This is the fixed upright shaft on which a small laser turret pans. Heights count from the pad that it stands on.

- Pad: 18 mm locating bore, four M4 tapped holes on a 36 mm circle, and an O-ring of 22 x 2 in a groove.
- Two bearings, 20 x 37 x 9, at 11 to 20 and 36 to 45 mm. Their inner rings stand still, with a loose spacer, 16 mm long, between them.
- A lip seal for a 25 mm shaft touches at 9 mm.
- The turning hub begins at 5 mm.
- A pulley with a 3 x 3 x 10 key fills 45 to 57 mm; a KM4 nut (M20 x 1) follows up to 63 mm.
- A slip ring capsule, 12.5 mm in diameter and 16 long, sits in the top, ending at 69 mm. Its leads pass down the middle with plugs that need 11 mm.
- Worst load: 150 N sideways at 265 mm.
- Damp air; 200 a year.

The wires decide the inside: an 11.5 mm bore for the plugs, widened to 12.6 mm at the top for the capsule, which an M3 set screw holds. The bearings decide the outside, at 19.99 mm, so the rings slide on and the nut clamps them.

The shaft's own worst section is the step under the lower bearing. There 150 N x 254 mm = 38 N m acts on 699 mm³, or 55 MPa. The flange works harder: 150 N x 265 mm = 40 N m tips it about its rim, and pulls the farthest screw with some 570 N. At 5.5 mm from the seal track, that bends a strip about 12 mm wide and 4 mm thick, 32 mm³, to roughly 100 MPa. Stainless 303 yields at about 200 MPa, and carries both. It also gives the seal a track that won't rust. I turn it from bar and mill the key's seat.

The 25 mm seal track ends in a shoulder that carries the lower bearing. Below it a 48 mm flange spreads the load on the pad. It is 4 mm thick with countersunk screws, which leaves 1 mm under the turning hub. The neck above the thread drops to 18.5 mm so that the nut passes it.

The part in build123d (millimetres):

```python
"""Spindle. Here z counts from 50 mm below the pad, so the brief's zero is at PAD_Z."""

import math
from build123d import *

CLEAR = {3: 3.4, 4: 4.5, 6: 6.6}  # clearance holes, by thread
LEAD_IN = 0.5
PAD_Z = 50
PAN_BEARING, PAN_SEAL = (20, 37, 9), (25, 37, 5)  # 6904-2RS and its lip seal: bore, outside, width
PAN_BEARING_Z = (61, 86)
SPINDLE_BORE, SPINDLE_PILOT, SPINDLE_FLANGE, SPINDLE_FLANGE_T, SPINDLE_PCD, SPINDLE_TOP = 11.5, 18, 48, 4, 36, 114
SPINDLE_SEAT, SPINDLE_SINK = 19.99, 9.2  # h6: the inner rings stand still, and the nut clamps them
SPINDLE_LOW = 45
NECK_D, NECK_TOP, NECK_SCREW_Z = 18.5, 119, 116.5  # above the thread, for the slip ring's set screw
SLIP_RING = (12.5, 16)
KEY, KEY_L, KEY_SEAT, KEY_Z = 3, 10, 1.8, 100.5  # DIN 6885 A 3 x 3 x 10


def polar(radius, angle):
    return radius * math.cos(math.radians(angle)), radius * math.sin(math.radians(angle))


SPINDLE_HOLES = [polar(SPINDLE_PCD / 2, 45 + 90 * k) for k in range(4)]


def half_section(points, rounds=()):
    """A closed outline of (radius, height) points, to be revolved about z. rounds: (point, radius) for the corners that are rounded."""
    with BuildSketch(Plane.XZ) as outline:
        with BuildLine():
            Polyline(*points, close=True)
        make_face()
        for corner, radius in rounds:
            fillet(outline.vertices().sort_by_distance((*corner, 0))[0], radius)
    return outline.sketch


def across(x):
    """The plane square to x at x, with y and z as its coordinates."""
    return Plane.YZ.offset(x)


def outward(side, x, y, z):
    """A place on the left or right, with z pointing outward."""
    return Location((side * x, y, z), (0, side * 90, 0))


bore, pilot, flange, track, seat = SPINDLE_BORE / 2, SPINDLE_PILOT / 2 - 0.02, SPINDLE_FLANGE / 2, PAN_SEAL[0] / 2, SPINDLE_SEAT / 2
low, top, neck, pocket, floor = SPINDLE_LOW, PAD_Z + SPINDLE_FLANGE_T, NECK_D / 2, SLIP_RING[0] / 2 + 0.05, NECK_TOP - SLIP_RING[1]
with BuildPart() as spindle:
    revolve(half_section([
        (bore + 1, low), (pilot - LEAD_IN, low), (pilot, low + LEAD_IN), (pilot, PAD_Z), (flange, PAD_Z), (flange, top - LEAD_IN), (flange - LEAD_IN, top),
        (track, top), (track, PAN_BEARING_Z[0] - 1.2), (track - LEAD_IN, PAN_BEARING_Z[0]), (seat, PAN_BEARING_Z[0]),
        (seat, SPINDLE_TOP - 0.7), (neck, SPINDLE_TOP), (neck, NECK_TOP - LEAD_IN), (neck - LEAD_IN, NECK_TOP),
        (pocket + LEAD_IN, NECK_TOP), (pocket, NECK_TOP - LEAD_IN), (pocket, floor), (bore, floor), (bore, low + 1)]), Axis.Z)
    with Locations(outward(1, neck, 0, NECK_SCREW_Z)):  # M3
        Hole(1.5, neck / 2)
    with Locations(*[(x, y, top) for x, y in SPINDLE_HOLES]):
        CounterSinkHole(CLEAR[4] / 2, SPINDLE_SINK / 2, SPINDLE_FLANGE_T, 90)
    with BuildSketch(across(PAN_BEARING[0] / 2 - KEY_SEAT)):
        with Locations((0, KEY_Z)):
            SlotOverall(KEY_L, KEY, 90)
    extrude(amount=KEY, mode=Mode.SUBTRACT)

result = spindle.part
```
